Design the cover that closes a small combat robot's tub and keeps its contents put in a ram; 150 a year. Zero is centreline, axle, tub rim (mm). Rim: 80 wide, y -7.15 to 37.85, rear lug to y -11.75; wires stand 1.1 above it. Screws, 2.2: (±36.2, 33.9), (0, -9.3). Gearbox rear plates, 10x12, at x ±28, z -10.1, must not move inboard, where 12 mm round motors lie; their sockets start at x ±29. Circuit board top, z -12.1, needs a stop above (-15.5, 23.2). Battery: x 0.9 to 37.4, front y 29.6, top z -4; it throws 40 N forward, through 1.5 foam, 24x9. Foam 22x12x6 presses its top. Its spare plug lies ahead, top z -12.4. A 3 mm screwdriver reaches the switch (-22.8, 28) and button (-21.4, 13); a 7.7x2.6 servo plug passes (-9.5, 9.1). The status light must show.

The light has to show, so I use unpigmented PETG, printed solid with the outside down. Everything that reaches into the tub then rises from the plate.

The lid is 3.4 mm thick, recessed 1.4 mm over the bay to clear the wires. Two saddles straddle the motors and stand 0.1 mm behind the upper corners of the gearbox plates. A 4 mm peg stops 0.2 mm above the board.

The bulkhead ahead of the battery is 25 mm wide and ends 1.8 mm above the spare plug. Its face leans 6°, so closing the lid eases the battery backwards. A ram pulls it across the layers, so its root has R2.5 on the battery's side. Where that radius ends, 40 N × 7.2 mm on 25 x 3.0 mm gives 7.7 MPa.

The soft foam has a raised seat. A slot, a 4 mm hole and an 8.6 x 3.4 mm window pass the screwdriver and servo plug.

The part in CadQuery (millimetres):

```python
"""Lid."""

import math
import cadquery as cq

TUB_W, TUB_L, TUB_H, WALL = 80, 45, 18, 2
FLOOR, TROUGH_FLOOR = 2, 1.8  # floor thicknesses
SOCKET_W, SOCKET_H = 10.3, 12.2  # takes an N20 gearbox, 10 x 12
BLOCK_X, GEARBOX_FACE_X = 29, 37
AXLE_Z = TROUGH_FLOOR + SOCKET_H / 2
TUB_REAR = -SOCKET_W / 2 - WALL
TUB_FRONT = TUB_REAR + TUB_L
BAY_REAR, BAY_FRONT, BAY_X = SOCKET_W / 2 + WALL, TUB_FRONT - WALL, TUB_W / 2 - WALL
LEAD_IN = 0.4
FRONT_SCREW_X, FRONT_SCREW_Y, REAR_SCREW_Y = 36.2, 33.9, -9.3
LID_SCREWS = [(-FRONT_SCREW_X, FRONT_SCREW_Y), (FRONT_SCREW_X, FRONT_SCREW_Y), (0, REAR_SCREW_Y)]
BOSS_R = 2.2
BOSS_BLEND = 1.6
LUG_ROOT, LUG_TIP, LUG_L, LUG_BLEND = 10, 5.6, 4.6, 1.5
SLOT_L = 11.4
SLOT_W = 4.8
LID_T, LID_RECESS, LID_HOLE, PAIR_HOLE = 3.4, 1.4, 2.8, 4
SERVO_WINDOW = (8.6, 3.4)  # passes an RC servo plug, 7.7 x 2.6 x 14
SADDLE_L, SADDLE_W, SADDLE_Z, SADDLE_GAP = 9, 9.8, 12.2, 0.1  # a saddle drops behind each gearbox's rear plate
PEG_D, PEG_AT, PEG_GAP = 4, (5.5, 6), 0.2  # a peg stands over the board's front edge
BULKHEAD_L, BULKHEAD_FRONT, BULKHEAD_Z, BULKHEAD_LEAN = 25, 33.5, 7.4, 6  # stops the pack in a ram, and leaves a channel for its leads
BULKHEAD_BLEND = 2.5  # its root is rounded on the pack's side, above the pad, where a ram pulls across the layers
FRONT_PAD_T = 1.5
FRONT_PAD_GRIP = 0.15
TOP_PAD = (22, 12)
TOP_PAD_SEAT = 0.8
N20_H = 12
GEARBOX_L = 9
BOARD_T = 1.0
BOARD_X = -21
BOARD_Y = 17.2
LEDGE_H = 2.9
BOARD_Z = FLOOR + LEDGE_H
SERVO_PORT = (11.5, -8.1)
SWITCH_AT = (-1.8, 7.1)
SWITCH_W = 3.5
KNOB_L = 2
BUTTON_AT = (-0.4, -4.2)
PACK_W = 18.8
PACK_H = 11.5
PACK_R = 1.5
PACK_X = 19.1
PACK_Y = 20.2
TAPE_T = 0.5
TAPE_R = 1
PACK_WIRE = 1.4
LEAN = math.radians(BULKHEAD_LEAN)
PAD_LINE = cq.Plane(
    origin=(PACK_X, PACK_Y + PACK_W / 2 - FRONT_PAD_GRIP, FLOOR + TAPE_T + PACK_H - PACK_R - TUB_H),
    xDir=(1, 0, 0),
    normal=(0, -math.cos(LEAN), -math.sin(LEAN)),
)
BULKHEAD_FACE = PAD_LINE.toWorldCoords((0, 0, -FRONT_PAD_T))


def near(x, y):
    """Picks the upright edges at (x, y) and at its mirror image."""
    return lambda e: abs(abs(e.Center().x) - x) < 0.01 and abs(e.Center().y - y) < 0.01


def symmetric(half, height):
    """A prism on the XY plane from the right half of its outline."""
    return cq.Workplane("XY").polyline(half + [(-x, y) for x, y in reversed(half)]).close().extrude(height)


def tub_outline(height):
    """The tub in plan, with the lug for the rear screw."""
    half = [(LUG_TIP / 2, TUB_REAR - LUG_L), (LUG_ROOT / 2, TUB_REAR), (TUB_W / 2, TUB_REAR), (TUB_W / 2, TUB_FRONT)]
    return symmetric(half, height).edges("|Z").filter(near(LUG_ROOT / 2, TUB_REAR)).fillet(LUG_BLEND)


def bay_outline(height):
    """The electronics bay in plan, with a screw boss in each front corner."""
    boss_x, boss_y = FRONT_SCREW_X - BOSS_R, FRONT_SCREW_Y - BOSS_R
    half = [(BLOCK_X, SOCKET_W / 2), (BLOCK_X, BAY_REAR), (BAY_X, BAY_REAR), (BAY_X, boss_y), (boss_x, boss_y), (boss_x, BAY_FRONT)]
    side, front = near(BAY_X, boss_y), near(boss_x, BAY_FRONT)
    return (
        symmetric(half, height)
        .edges("|Z").filter(near(boss_x, boss_y)).fillet(BOSS_R)
        .edges("|Z").filter(lambda e: side(e) or front(e)).fillet(BOSS_BLEND)
    )


def rod(d, z0, z1, at=(0, 0)):
    """A round between two heights."""
    return cq.Workplane("XY", origin=(at[0], at[1], z0)).circle(d / 2).extrude(z1 - z0)


lid = tub_outline(LID_T).cut(bay_outline(LID_RECESS))
top_pad = (
    cq.Workplane("XY", origin=(PACK_X, PACK_Y, LID_RECESS))
    .rect(*[size + 2 * LEAD_IN for size in TOP_PAD])
    .extrude(-TOP_PAD_SEAT)
    .edges("|Z").fillet(TAPE_R + LEAD_IN)
)
lid = lid.union(top_pad)
lid = lid.cut(cq.Workplane("XY").pushPoints(LID_SCREWS).circle(LID_HOLE / 2).extrude(LID_T))

# Slot over the switch's knob, so that the robot is stopped where it stands; hole over the pair button; window over the servo port
board = cq.Workplane("XY", origin=(BOARD_X, BOARD_Y, 0))
slot = board.center(SWITCH_AT[0], SWITCH_AT[1] + SWITCH_W / 2 + KNOB_L).slot2D(SLOT_L, SLOT_W).extrude(LID_T)
button = board.center(*BUTTON_AT).circle(PAIR_HOLE / 2).extrude(LID_T)
window = board.center(*SERVO_PORT).rect(*SERVO_WINDOW).extrude(LID_T).edges("|Z").fillet(LEAD_IN)
lid = lid.cut(slot).cut(button).cut(window)

# Each saddle straddles a motor can and backs the corners of the gearbox's rear plate; its heel locates the lid between the corner blocks
plate, heel, toe, step = GEARBOX_FACE_X - GEARBOX_L - SADDLE_GAP, BLOCK_X - SADDLE_GAP, SADDLE_Z - TUB_H, AXLE_Z + N20_H / 2 + LEAD_IN - TUB_H
saddle = (
    cq.Workplane("XZ")
    .polyline([
        (heel - SADDLE_L, 0), (heel - SADDLE_L, toe), (plate - LEAD_IN, toe), (plate, toe + LEAD_IN),
        (plate, step), (heel - LEAD_IN, step), (heel, step + LEAD_IN), (heel, 0),
    ])
    .close()
    .extrude(SADDLE_W / 2, both=True)
)
motors = (
    cq.Workplane("YZ", origin=(0, 0, AXLE_Z - TUB_H))
    .circle(N20_H / 2 + LEAD_IN / 2)
    .extrude(TUB_W / 2, both=True)
)
lid = lid.union(saddle).union(saddle.mirror("YZ")).cut(motors)

# The peg keeps the board down behind its detent in a hit
lid = lid.union(rod(PEG_D, BOARD_Z + BOARD_T + PEG_GAP - TUB_H, LID_RECESS, (BOARD_X + PEG_AT[0], BOARD_Y + PEG_AT[1])))


# Bulkhead ahead of the pack; it ends a wire's thickness above the discharge plug
def face(z):
    """The point (y, z) of the bulkhead's leaning face at a height."""
    return (BULKHEAD_FACE.y + (BULKHEAD_FACE.z - z) * math.tan(LEAN), z)


bulkhead = (
    cq.Workplane("YZ", origin=(PACK_X, 0, 0))
    .polyline([face(LID_RECESS), face(BULKHEAD_Z - TUB_H), (BULKHEAD_FRONT, BULKHEAD_Z - TUB_H), (BULKHEAD_FRONT, LID_RECESS)])
    .close()
    .extrude(BULKHEAD_L / 2, both=True)
    .edges("|X").edges("<Z").edges(">Y").fillet(PACK_WIRE)
)
lid = lid.union(bulkhead)
lid = lid.edges("|X").edges(cq.selectors.NearestToPointSelector((PACK_X, *face(LID_RECESS)))).fillet(BULKHEAD_BLEND)

result = lid
```
